A lid closes the battery bay of an outdoor drone, and this seal keeps rain and dust out between lid and fuselage.

- Hatch outline on its seat, mm from the centreline and the aircraft's middle: corners (±53, −116), (±78, −10), (±70, 125), (±48, 205), rounded 27, 260, 260 and 36.
- The seal is bonded to a flat ledge that runs from 4.5 to 10 inside this outline; the bay's opening begins at 10.
- With the lid shut, 2.4 remains between ledge and lid.
- The lid is held only at its front edge and by one thumb screw near the rear, so the seal may push back with no more than about 100 N in all.
- It is opened for every charge and must recover.
- IP64.
- 150 a year.

With only two hold-downs on a lid over 300 mm long, a solid rubber seal would bow it. Soft closed-cell EPDM foam seals at a low force and takes up little water.

The ring is 3 mm wide and 4 mm thick. Shut to 2.4 mm, it is squeezed by 40 %, which leaves some squeeze where the lid bows or the ledge is uneven. It follows the inner edge of the ledge, from 7 to 10 mm inside the hatch outline, and so leaves 2.5 mm free toward the rim for the foam to spread.

Laser cutting from sheet makes the closed ring in one piece, with no joint that could leak, and needs no die. The ring covers about 2300 mm², so 100 N allows 43 kPa. Foam of ASTM D1056 grade 2A1 pushes back with 14 to 35 kPa at 25 % squeeze and, as the air in its cells is pressed together, with about twice that at 40 %: 65 to 160 N in all. The firmer sheets of this grade are thus too stiff, and the sheet must be ordered with no more than 20 kPa at 25 %, which gives about 90 N. The push of the squeezed foam is to be measured on the first lid.

The model, in build123d:

```python
"""Hatch gasket."""

import functools
from build123d import *

HATCH = [(53, -116, 27), (78, -10, 260), (70, 125, 260), (48, 205, 36)]  # half the rim's outline: x, y, radius
LEDGE_W = 10
GASKET_W = 3
GASKET_T = 4


def outline(corners, plane=Plane.XY):
    """A face through corners (u, v) or (u, v, radius)."""
    if sum(a[0] * b[1] - b[0] * a[1] for a, b in zip(corners, corners[1:] + corners[:1])) < 0:
        corners = corners[::-1]
    face = Face(Wire.make_polygon([c[:2] for c in corners]))
    for u, v, *radius in corners:
        if radius and radius[0]:
            face = face.fillet_2d(radius[0], [face.vertices().sort_by_distance((u, v, 0))[0]])
    return plane * face


def both_sides(half):
    return half + [(-x, *rest) for x, *rest in half[::-1]]


@functools.cache
def hatch(inset=0):
    edge = outline(both_sides(HATCH)).outer_wire()
    return Face(edge.offset_2d(-inset) if inset else edge)


with BuildPart() as gasket:
    extrude(hatch(LEDGE_W - GASKET_W), GASKET_T, (0, 0, 1))
    extrude(hatch(LEDGE_W), GASKET_T, (0, 0, 1), mode=Mode.SUBTRACT)

result = gasket.part
```
